Two covers close the electrics bay of an outdoor washing robot, with an 8 mm slot between them. Rain and spray that fall through the slot must leave at the sides. Datum: y forward from the robot's middle, z up from the glass.

- Fits between two steel side plates 394 mm apart, each notched from y 60 to 110 above z 110.
- The rear cover's sponge gasket lies over y 55 to 63 and needs a rim at z 123; the front cover's lies over y 107 to 115 and needs one at z 130.5.
- Two M4 screws of the front cover land at x ±188, y 100, and pull with up to 120 N each.
- The rear cover's latch hooks underneath at z 108, up to y 66, and pulls up with about 60 N.
- 300 a year.

One folded channel can do all four jobs: drain, two gasket rims, screw seat and latch keeper. I cut it from 2 mm steel sheet, 394 mm long, and fold up both long edges. It is welded between the side plates and coated with them.

The channel is 54 mm wide, from y 58 to 112, which puts each leg under its gasket. The legs are unequal because the covers are: 15 mm at the rear and 22.5 mm in front, measured from the underside at z 108. The floor's top then lies at z 110, level with the notches, and the ends stay open so water runs out through them.

The latch bears on the flat underside, close to the rear leg, where the channel is stiff. Two 6.3 mm holes take M4 rivet nuts for the cover, since 2 mm of sheet is too thin for a thread. These holes pierce the drain's floor above the electrics, and water would creep down past a dry nut and thread. So both nuts are set in non-setting sealant after powder coating, and the threads that go into them are smeared with it. A thread that is taken out needs fresh sealant when it goes back.

The part in FreeCAD (millimetres):

```python
"""Gutter. The origin is the middle of its underside, which lies at y 85, z 108 on the robot."""

import FreeCAD as App
import Part
from FreeCAD import Vector
import math

TUBE_H = 90
FRAME_Z = 65
DECK_Z = FRAME_Z + TUBE_H / 2
INNER_X, INNER_T = 200, 3  # outer face of the side plates, and their thickness
BAY_X = INNER_X - INNER_T
COAMING_Z, FRONT_COAMING_Z = 123, 130.5  # rims for the gaskets of the rear and of the front cover
GUTTER_Y, GUTTER_W, GUTTER_T = 85, 54, 2
RIVET_NUT = {3: (5, 9), 4: (6, 10), 5: (7, 11), 6: (9, 15)}  # shank and length
RIVET_HOLE = {d: round(shank + 0.3, 1) for d, (shank, _) in RIVET_NUT.items()}  # 0.1 over the shank once primer and powder are on
COVER_SCREW_X = 188
COVER_SCREW_Y = (100, 324)
SIDES = (-1, 1)


def folded(width, t, legs, x):
    """The section of a folded sheet on z = 0 with legs up at -y and +y, with an inside radius of one thickness."""
    bend = 2 * t
    half = width / 2
    flat = half - bend
    rear, front = legs

    def at(y, z):
        return Vector(x, y, z)

    def line(a, b):
        return Part.LineSegment(at(*a), at(*b)).toShape()

    def arc(a, b, s, radius):
        d = radius * math.sqrt(0.5)
        return Part.Arc(at(*a), at(s * (flat + d), bend - d), at(*b)).toShape()

    return Part.Face(Part.Wire([
        line((-half, rear), (-half, bend)),
        arc((-half, bend), (-flat, 0), -1, bend),
        line((-flat, 0), (flat, 0)),
        arc((flat, 0), (half, bend), 1, bend),
        line((half, bend), (half, front)),
        line((half, front), (half - t, front)),
        line((half - t, front), (half - t, bend)),
        arc((half - t, bend), (flat, t), 1, t),
        line((flat, t), (-flat, t)),
        arc((-flat, t), (t - half, bend), -1, t),
        line((t - half, bend), (t - half, rear)),
        line((t - half, rear), (-half, rear)),
    ]))


legs = [rim - DECK_Z + GUTTER_T for rim in (COAMING_Z, FRONT_COAMING_Z)]
part = folded(GUTTER_W, GUTTER_T, legs, -BAY_X).extrude(Vector(2 * BAY_X, 0, 0))
for s in SIDES:  # for rivet nuts set in sealant, to keep water off the electrics
    spot = Vector(s * COVER_SCREW_X, COVER_SCREW_Y[0] - GUTTER_Y, 0)
    part = part.cut(Part.makeCylinder(RIVET_HOLE[4] / 2, GUTTER_T, spot))

result = part
Part.show(result)
```
